- Job: keep falling engraving dust off the ball screw and guides of a table's upper axis.
- Datum: middle of the axis, underside of its body; x along the travel, z up.
- It can rest only on the two end plates, 10 mm thick, with outer faces at x = ±300. Their top edges may be cut to suit.
- Beneath it, the carriage and end stops reach z = 71.5.
- The carriage comes out at both sides below z = 69. Its wings rise at y = ±73.5 and carry a bridge whose underside is at z = 83.5. Wings and bridge travel the length of the cover and must not touch it.
- Service: it has to come off with the bridge in place.
- No load but its own weight. 200 a year, and 200 more at 810 mm for the lower axis.

The wings and the bridge leave a tunnel, so the cover must be one constant section that slides out endways. An extrusion gives that, and one die serves both lengths.

It is 600 mm long and 144 mm wide, with its top at z = 82, which leaves 1.5 mm to the wings and the bridge. The wall is 2.5 mm. Spanning between its ends, a flat strip of that thickness would sag by about 1.2 mm, and by 4 mm at 810 mm, so the sides slope down and end in lips at z = 72, and two ribs 6 mm deep run underneath. The lips stay 3 mm above the carriage's arms.

The ribs also drop into notches in the end plates with 0.3 mm of play, which locates the cover sideways. Four countersunk M3 screws, over the middle of the plates' thickness, hold it. With those out it slides free.

The model, in FreeCAD:

```python
"""Y cover."""

import math

import FreeCAD as App
import Part
from FreeCAD import Vector

Y_LENGTH = 580
CLEAR = {3: 3.4, 4: 4.5, 5: 5.5, 6: 6.6}
DIE_R = 0.5  # usual small corner of the extrusions
COVER_Z, COVER_T, CROWN_Y = 82, 2.5, 45
EAVE_Y, EAVE_Z, COVER_Y, COVER_LIP_Z = 67, 78, 72, 72
RIB_Y, RIB_W, RIB_H, RIB_PORT, RIB_SLIT = 15.5, 9, 6, 3.3, 1.8
COVER_SCREW_Y = 30
COVER_SINK = 6.72  # ISO 10642 M3
END_T = 10
NOTCH_R = 2.5
END_H = COVER_Z - COVER_T


def grid(dx, dy, nx=2, ny=2, x0=0, y0=0):
    return [(x0 + (i - (nx - 1) / 2) * dx, y0 + (j - (ny - 1) / 2) * dy) for j in range(ny) for i in range(nx)]


def outline(points, x):
    """A face across the X axis through corners (y, z, radius)."""
    corners = [Vector(x, p[0], p[1]) for p in points]
    arcs = []
    for i, corner in enumerate(corners):
        r = points[i][2]
        back = (corners[i - 1] - corner).normalize()
        ahead = (corners[(i + 1) % len(corners)] - corner).normalize()
        inward = (back + ahead).normalize()
        half_angle = back.getAngle(ahead) / 2
        reach = r / math.tan(half_angle)
        start = corner + back * reach
        middle = corner + inward * (r / math.sin(half_angle) - r)
        end = corner + ahead * reach
        arcs.append((start, middle, end))
    edges = []
    for i, (start, middle, end) in enumerate(arcs):
        edges.append(Part.LineSegment(arcs[i - 1][2], start).toShape())
        edges.append(Part.Arc(start, middle, end).toShape())
    return Part.Face(Part.Wire(edges))


def both_sides(half):
    return half + [(-p[0], *p[1:]) for p in reversed(half)]


UNDER_COVER = [(CROWN_Y - 0.2, END_H), (EAVE_Y - 1.2, EAVE_Z - 2.3), (COVER_Y - COVER_T, COVER_LIP_Z)]


def cover_section(x):
    crown, eave, lip = UNDER_COVER
    near, far, under = RIB_Y - RIB_W / 2, RIB_Y + RIB_W / 2, END_H - RIB_H
    half = [(near, END_H, DIE_R), (near, under, NOTCH_R), (far, under, NOTCH_R), (far, END_H, DIE_R), (*crown, 5), (*eave, 2), (*lip, DIE_R),
            (COVER_Y, COVER_LIP_Z, DIE_R), (COVER_Y, EAVE_Z - (COVER_Y - EAVE_Y), DIE_R), (EAVE_Y, EAVE_Z, 4), (CROWN_Y, COVER_Z, 8)]
    return outline(both_sides(half), x)


def port_section(x, y, z):
    """Round port with its slit, open downwards."""
    r, w = RIB_PORT / 2, RIB_SLIT / 2
    neck = z - math.sqrt(r**2 - w**2)
    right, left = Vector(x, y + w, neck), Vector(x, y - w, neck)
    low_right, low_left = Vector(x, y + w, z - RIB_H), Vector(x, y - w, z - RIB_H)
    return Part.Face(Part.Wire([
        Part.Arc(right, Vector(x, y, z + r), left).toShape(),
        Part.LineSegment(left, low_left).toShape(),
        Part.LineSegment(low_left, low_right).toShape(),
        Part.LineSegment(low_right, right).toShape(),
    ]))


end_x = Y_LENGTH / 2 + END_T
along = Vector(2 * end_x, 0, 0)

cover = cover_section(-end_x).extrude(along)
for y, z in grid(2 * RIB_Y, 0, ny=1, y0=END_H - RIB_PORT / 2 - DIE_R):
    cover = cover.cut(port_section(-end_x, y, z).extrude(along))

sink_r = COVER_SINK / 2
for x, y in grid(Y_LENGTH + END_T, 2 * COVER_SCREW_Y):
    cover = cover.cut(Part.makeCylinder(CLEAR[3] / 2, 2 * COVER_T, Vector(x, y, COVER_Z - 2 * COVER_T)))
    # 90 degree countersink
    cover = cover.cut(Part.makeCone(0, sink_r, sink_r, Vector(x, y, COVER_Z - sink_r)))

result = cover
Part.show(result)
```
